A camera looks out through the nose of a submersible. This part is the clear barrier between the sea and the dry hull.

- Seat: a 140.5 mm bore with a flat ledge at its inner end, open to 120 mm. The bore's depth can be cut to suit.
- Seal: an O-ring, 139 x 3 mm, sits round the part's outer end, in a 144.8 mm recess.
- A ring screwed to the seat keeps part and O-ring in place.
- Sea pressure is 1 MPa and pushes the part onto the ledge.
- The part must not act as a lens anywhere in the 120 mm opening.
- Seawater outside; 25 a year.

Flat, parallel faces do not act as a lens, so this is a plain disc. Cast acrylic is clear, turns well and polishes back to full clarity.

Thickness follows from the pressure. For a disc resting on a 120 mm opening, the stress in the middle is about 1.26 x 1 MPa x (60 / t)². At 12 mm that is 32 MPa, too much for acrylic loaded on every dive. At 20 mm it is 11 MPa.

The 140 mm diameter leaves 0.25 mm of play all round. The ledge carries the whole force on a ring from 60 to 69 mm radius, at about 4 MPa.

The O-ring seals close to the outer edge, so that has only a 0.5 mm chamfer. The inner edge has 1 mm, to clear the corner of the seat.

CAD program (FreeCAD, mm):

```python
"""Window."""

import FreeCAD as App
import Part
from FreeCAD import Vector

PANE_D = 140
PANE_T = 20
PANE = [(PANE_D - 1, 0), (PANE_D, 0.5), (PANE_D, PANE_T - 1), (PANE_D - 2, PANE_T)]


def half_section(points):
    """The face through (diameter, z) points, to be revolved about Z."""
    corners = [Vector(d / 2, 0, z) for d, z in points]
    return Part.Face(Part.makePolygon([*corners, corners[0]]))


def closed(points):
    return [(0, points[0][1]), *points, (0, points[-1][1])]


result = half_section(closed(PANE)).revolve(Vector(0, 0, 0), Vector(0, 0, 1), 360)
Part.show(result)
```
